- Stows two tubular keys inside a server door. They must survive shipping and come out by finger, under 20 N.
- Key: barrel 6 mm round, 9.5 long, with a nib at its tip 1.2 wide, 1.6 long and 0.6 proud; flat bow 28 x 14 x 1.5.
- Datum: plane of four post shoulders in the door; x points away from the end wall, y along it, z to the door's front.
- Posts carry 2 mm plastic studs at (9.5, 0.5), (9.5, -11), (9.5, -54.5) and (0, -43).
- Room: x -10 to 13, y -58.7 to 4.7, z -18.5 to 0.
- A rib up to 1.7 mm wide stands on the end wall at y = -21. It reaches x = -8 from z = -17.5 to -6. The part goes in past it, and it can back up whatever flexes there.
- UL 94 V-0, up to 40 °C.
- 40,000 a year; the mould opens straight.

PC-ABS V-0 gives the flame rating and enough spring to snap over the keys. The plate is 61 x 21.3 x 2 mm, with four 2.4 mm holes for the studs, which are heat-staked.

The keys stand edge-on, side by side at 7.3 mm pitch, because their 14 mm bows laid flat would need 28 mm of a 23 mm room. Two cheeks fill the 5.8 mm between the bows. A jaw 12 mm wide hooks over the middle of each bow with a 1.1 mm barb and presses it against the cheeks, so it does not rattle. The barb's holding face slopes, so a pull frees the key; I estimate 10 to 12 N, to be tested.

A wall stops the barrel tips and a low rib stops the bows' ends. A window in the plate over the barbs lets the mould open straight. A guard behind the inner jaw limits its bend. The door's rib does that for the outer one, and a notch lets the plate past it.

A key can be stowed either way up, and its nib stands 0.6 mm proud of the barrel. The two barrel seats are therefore 3.3 mm high, which clears a nib turned to the plate by 0.1 mm. Seats that follow the bare barrel, at 3.9 mm, would strike it by 0.5 mm and tilt the key. Either way up, the bow rests on the plate.

The part in FreeCAD (millimetres):

```python
"""Key holder. Its origin lies between the keys' tips, on the face that meets the door's posts."""

import math
import FreeCAD as App
import Part
from FreeCAD import Vector

RIB_DRAFT = 0.6
PLAY, FIT = 0.1, 0.2  # clearances; FIT, a side, takes up the scatter of two pieces
SPINE_T = 1.4
STUD_D = 2
KEY_D = 6
KEY_BARREL = 9.5
KEY_NIB = 0.6  # how far it stands proud of the barrel
BOW_L = 28
BOW_W = 14
BOW_T = 1.5
KEY_X, KEY_Y, KEY_PITCH = -209, 27, 7.3  # the origin in the door's own frame, which HOLDER_STUDS use too, and the keys' pitch
HOLDER_T = 2
HOLDER_L = 61
HOLDER_W = 21.3
HOLDER_RIB = 1.2
HOLDER_EDGE = 9.3
HOLDER_STUDS = [*[(-199.5, y) for y in (27.5, 16, -27.5)], (KEY_X, -16)]
JAW_Y, JAW_L, JAW_T, JAW_TIP, JAW_LEAN = -21, 12, 1.7, 1.2, 0.55  # a jaw hooks over the middle of each bow
JAW_BARB = 1.1
JAW_HOLD = 50
JAW_LEAD = 40
JAW_PRESS = 0.15
GUARD_X, GUARD_L, CHEEK_PITCH = 7.7, 4, 18  # a guard stands behind the inner jaw, and a cheek at each side of the jaws


def tan(degrees):
    return math.tan(math.radians(degrees))


def rounded_plate(x, y, length, width, radius):
    """Plate of the holder's thickness, centred on x, y, with rounded corners."""
    box = Part.makeBox(length, width, HOLDER_T, Vector(x - length / 2, y - width / 2, -HOLDER_T))
    upright = [e for e in box.Edges if abs(e.Vertexes[0].Z - e.Vertexes[1].Z) > 0.01]
    return box.makeFillet(radius, upright)


def drafted_rib(x, y, length, width, height):
    """Rib centred on x, y that stands on the plate's underside and narrows downwards."""
    dx, dy, inset = length / 2, width / 2, height * tan(RIB_DRAFT)
    rib = Part.makeWedge(
        -dx, 0, -dy, -dy + inset, -dx + inset,
        dx, height, dy, dy - inset, dx - inset,
    )
    # the wedge narrows along its own y
    rib.Placement = App.Placement(Vector(x, y, -HOLDER_T), App.Rotation(Vector(1, 0, 0), -90))
    return rib


def prism(points, direction):
    return Part.Face(Part.makePolygon(points + points[:1])).extrude(direction)


KEY_L, KEY_Z = KEY_BARREL + BOW_L, -HOLDER_T - BOW_W / 2
JAW_X, JAW_Z = KEY_PITCH / 2 + BOW_T / 2, -HOLDER_T - BOW_W + JAW_PRESS
JAW_FACE = [(JAW_X + JAW_LEAN, -HOLDER_T), (JAW_X, JAW_Z), (JAW_X - JAW_BARB, JAW_Z - JAW_BARB / tan(JAW_HOLD))]

land = JAW_FACE[-1][1] - FIT
tip = land - JAW_BARB / tan(JAW_LEAD)

# they snap over the bows' edges
jaw_profile = [
    *JAW_FACE,
    (JAW_X - JAW_BARB, land),
    (JAW_X, tip),
    (JAW_X + JAW_TIP, tip),
    (JAW_X + JAW_LEAN + JAW_T, -HOLDER_T),
]
jaw = prism([Vector(x, JAW_Y - JAW_L, z) for x, z in jaw_profile], Vector(0, 2 * JAW_L, 0))
jaw = jaw.common(drafted_rib(0, JAW_Y, HOLDER_W, JAW_L, -tip))
jaws = [jaw, jaw.mirror(Vector(0, 0, 0), Vector(1, 0, 0))]

# the jaws press the bows against them
cheeks = []
for y in (JAW_Y - CHEEK_PITCH / 2, JAW_Y + CHEEK_PITCH / 2):
    cheek = drafted_rib(0, y, KEY_PITCH - BOW_T, HOLDER_RIB + FIT, -HOLDER_T - tip)
    end_edges = [e for e in cheek.Edges if e.CenterOfMass.z < tip + 0.01 and abs(e.CenterOfMass.x) > 1]
    cheeks.append(cheek.makeChamfer(1.5, end_edges))

# open behind the barrels
barrel_window = rounded_plate(-1.5, -KEY_BARREL / 2 - 1, 2 * KEY_D, KEY_BARREL - 2, 1)

plate = rounded_plate(HOLDER_W / 2 - HOLDER_EDGE, -KEY_Y, HOLDER_W, HOLDER_L, 1.5)
plate = plate.cut(barrel_window)
# passes the door's rib
plate = plate.cut(Part.makeBox(
    GUARD_L, SPINE_T + 1, HOLDER_T,
    Vector(-GUARD_X - GUARD_L, JAW_Y - (SPINE_T + 1) / 2, -HOLDER_T),
))
# window over the barbs
plate = plate.cut(Part.makeBox(
    2 * (JAW_X + JAW_LEAN), JAW_L + 2, HOLDER_T,
    Vector(-JAW_X - JAW_LEAN, JAW_Y - JAW_L / 2 - 1, -HOLDER_T),
))
for x, y in HOLDER_STUDS:
    plate = plate.cut(Part.makeCylinder(STUD_D / 2 + FIT, HOLDER_T, Vector(x - KEY_X, y - KEY_Y, -HOLDER_T)))

# wall at the keys' tips, with its gusset
wall = drafted_rib(0, FIT + HOLDER_RIB / 2, KEY_PITCH + KEY_D, HOLDER_RIB, BOW_W / 2 + 1)
wall = wall.fuse(drafted_rib(0, FIT + 2.5 * HOLDER_RIB / 2, HOLDER_RIB, 2.5 * HOLDER_RIB, BOW_W / 2 + 1))
wall = wall.cut(prism(
    [
        Vector(-HOLDER_RIB, 2 * HOLDER_RIB, KEY_Z - 1),
        Vector(-HOLDER_RIB, 4 * HOLDER_RIB, KEY_Z - 1),
        Vector(-HOLDER_RIB, 4 * HOLDER_RIB, KEY_Z - 1 + 4 * HOLDER_RIB),
    ],
    Vector(2 * HOLDER_RIB, 0, 0),
))

# seats of the barrels, a stop behind the bows and low ribs outside them
seat_h = (BOW_W - KEY_D) / 2 - KEY_NIB - PLAY  # clears a nib turned to the plate
rib_h = (BOW_W - KEY_D) / 2 - PLAY
rib_x = JAW_X + FIT + HOLDER_RIB / 2
ribs = [drafted_rib(x, -0.6, HOLDER_RIB, 2.6, seat_h) for x in (-KEY_PITCH / 2, KEY_PITCH / 2)]
ribs.append(drafted_rib(0, -KEY_L - FIT - HOLDER_RIB / 2, 2 * JAW_X, HOLDER_RIB, rib_h))
for x in (-rib_x, rib_x):
    for y in (JAW_Y - CHEEK_PITCH / 2, JAW_Y + CHEEK_PITCH / 2):
        ribs.append(drafted_rib(x, y, HOLDER_RIB, 2, rib_h))

# guard of the inner jaw
guard = [
    drafted_rib(GUARD_X + (HOLDER_RIB + FIT) / 2, JAW_Y, HOLDER_RIB + FIT, JAW_L / 2, -HOLDER_T - tip),
    drafted_rib(GUARD_X + GUARD_L / 2, JAW_Y, GUARD_L, HOLDER_RIB + FIT, -HOLDER_T - tip),
]

result = plate.multiFuse([wall, *ribs, *guard, *jaws, *cheeks]).removeSplitter()
Part.show(result)
```
